Background: a robot's nozzle sits on a round shaft that is rocked by a link. The lever between link and shaft also sets the nozzle's aim, which operators change from tank to tank.

Needs (distances outward from the turret's wall):
- Shaft 17 mm, smooth and round. From 25 outward it has spanner flats that must stay free.
- Screw heads of a gland reach out to 4.2 near the shaft.
- The link's ball eye has a 5 mm bore and lies between 22 and 30, its middle 30 mm from the shaft's axis. A 1 mm washer goes under it.
- The link pushes and pulls with up to 435 N.
- Any angle on the shaft must be possible, set with hex keys and without taking the nozzle off.
- Wet, no maintenance. Quantity: 200 yearly.

Because the aim has to be free, the lever can't use a key or a flat; it must grip a round shaft. The link's 435 N at 30 mm asks it to hold 13 N m.

The outline is laser-cut from 8 mm 304 plate; bore, threads and slit are then machined. A 26 mm hub leaves 4.5 mm round the shaft and tapers to a 14 mm end at the pin. Opposite the pin a lug is slit by 1.5 mm and drawn together by an M4 screw. An M4 set screw in the hub adds to the grip. Whether both hold 13 N m on a wet shaft has to be tested.

The plate lies between 13 and 21 mm from the wall, so the washer and the link's eye follow directly. That keeps it clear of the gland's screws and of the spanner flats. Its thickness gives the M5 pin 8 mm of thread.

CAD program (CadQuery, mm):

```python
"""Tilt lever. The shaft's axis is z; z = 0 is the face under the link's washer, 21 mm from the turret's wall, and z points towards the wall."""

import math
import cadquery as cq

CLEAR = {3: 3.4, 4: 4.5, 5: 5.5, 8: 9}  # clearance holes
B6803 = (17, 26, 5)
LEVER = 30
LEVER_T = 8
LEVER_HUB = 26
LEVER_END = 14
LEVER_LUG = (20, 14)
SLIT = 1.5
ARM_PLAY = 0.02
LEVER_CLAMP = -15.5


def polar(r, angle, centre=(0, 0)):
    return centre[0] + r * math.cos(math.radians(angle)), centre[1] + r * math.sin(math.radians(angle))


def lever_outline():
    lean = math.degrees(math.acos((LEVER_HUB - LEVER_END) / 2 / LEVER))
    length, half = LEVER_LUG[0], LEVER_LUG[1] / 2
    neck = -math.sqrt((LEVER_HUB / 2) ** 2 - half**2)
    return (
        cq.Workplane("XY")
        .moveTo(*polar(LEVER_HUB / 2, lean))
        .lineTo(*polar(LEVER_END / 2, lean, (LEVER, 0)))
        .threePointArc((LEVER + LEVER_END / 2, 0), polar(LEVER_END / 2, -lean, (LEVER, 0)))
        .lineTo(*polar(LEVER_HUB / 2, -lean))
        .threePointArc((0, -LEVER_HUB / 2), (neck, -half))
        .lineTo(-length, -half)
        .lineTo(-length, half)
        .lineTo(neck, half)
        .threePointArc((0, LEVER_HUB / 2), polar(LEVER_HUB / 2, lean))
        .close()
    )


outline = lever_outline()
thickness = LEVER_T
bore = B6803[0] + ARM_PLAY
pin = LEVER
clamp = LEVER_CLAMP
width = LEVER_LUG[1]
hub = LEVER_HUB

arm = (
    outline.extrude(thickness)
    .edges("|Z")
    .filter(lambda e: -hub / 2 < e.Center().x < 0)
    .fillet(3.5)
    .edges("|Z")
    .filter(lambda e: e.Center().x < -LEVER_LUG[0] + 0.01)
    .fillet(2)
)
arm = (
    arm.faces(">Z")
    .workplane(origin=(0, 0, 0))
    .hole(bore)
    .pushPoints([(pin, 0)])
    .hole(5)
)

slit = cq.Workplane("XY").box(LEVER, SLIT, thickness, centered=(False, True, False)).translate((-LEVER, 0, 0))

# the clamp screw: clearance on the +y side, thread on the -y side
across = cq.Workplane("XZ", origin=(clamp, 0, thickness / 2))
clearance = across.circle(CLEAR[4] / 2).extrude(-(width / 2 + 2))
thread = across.circle(4 / 2).extrude(width / 2 + 2)

grub = cq.Workplane("XZ", origin=(0, 0, thickness / 2)).circle(4 / 2).extrude(-(hub / 2 + 1))

result = arm.cut(slit).cut(clearance).cut(thread).cut(grub)
```
